- Near the end of an air cylinder's stroke, a sleeve on the piston enters this part. It must then hold back the air trapped on the piston side, yet let air from the port flow to the piston when the motion reverses.
- Datum: the floor of its seat in the cap. The seat is 36 mm in diameter and 7 mm deep; below it is a 29.5 mm cavity that leads to the port.
- A gasket 2.3 mm thick covers the seat, with a 32 mm hole.
- The sleeve is 28 mm, with a nose that tapers to 26.5 mm over 2 mm. It arrives from the gasket's side at up to 800 mm/s.
- Trapped air: up to 1.5 MPa.
- Greased air, -20 to 70 °C.
- Two per cylinder, 40,000 a year.

A lip that points at the piston works as seal and check valve in one. Trapped air presses it on the sleeve; air from the port lifts it. No separate valve is needed.

The lip's free diameter is 27.2 mm, so the 28 mm sleeve stretches it by 0.4 mm a side. The sleeve's 26.5 mm nose enters first and opens it gently. The lip reaches 8.4 mm above the seat's floor, into the gasket's hole, which starts the cushion earlier in the stroke.

The body is 6.8 mm high, 0.2 mm less than the seat, so it does not lift the gasket. A groove 2.6 mm deep frees the inner lip from an outer one, which is 36.8 mm across and seals in the 36 mm seat. At its foot the bore is 29.5 mm, like the cavity, and clears the sleeve.

Nitrile rubber stands grease and this temperature range. It is compression moulded.

The part in CadQuery (millimetres):

```python
"""Cushion ring. Its lip points at the piston: trapped air presses it on the sleeve, air from the port lifts it."""

import cadquery as cq

EDGE = 0.3  # broken edge
CAVITY_D = 29.5
CUSHION_SEAT_D = 36
SLEEVE_D = 28
LIP_SQUEEZE = 0.4
GASKET_ID = 32
CUSHION_RING_L, CUSHION_U_H, CUSHION_LIP_T = 6.8, 2.6, 1
CUSHION_LIP_D, CUSHION_LIP_Z, CUSHION_LIP_END = SLEEVE_D - 2 * LIP_SQUEEZE, 7.8, 8.4  # the lip reaches into the gasket's hole

outer = CUSHION_SEAT_D + 2 * LIP_SQUEEZE
top, root = CUSHION_RING_L, CUSHION_RING_L - CUSHION_U_H

# half section about Z, corners as (diameter, z)
corners = [
    (CAVITY_D, 0),
    (CUSHION_SEAT_D - EDGE, 0),
    (outer, top),
    (outer - 3 * CUSHION_LIP_T, top),
    (GASKET_ID + CUSHION_LIP_T / 2, root),
    (GASKET_ID - CUSHION_LIP_T, root),
    (CUSHION_LIP_D + 2.5 * CUSHION_LIP_T, CUSHION_LIP_END),
    (SLEEVE_D + EDGE, CUSHION_LIP_END),
    (CUSHION_LIP_D, CUSHION_LIP_Z),
    (CAVITY_D - EDGE, root - CUSHION_LIP_T),
]
points = [(d / 2, z) for d, z in corners]

# the two corners at the root of the groove are rounded
section = (
    cq.Sketch()
    .polygon(points + points[:1])
    .vertices(cq.selectors.BoxSelector((0, root - 0.1, -1), (outer, root + 0.1, 1)))
    .fillet(EDGE)
    .reset()
)

result = cq.Workplane("XZ").placeSketch(section).revolve(360, (0, 0, 0), (0, 1, 0))
```
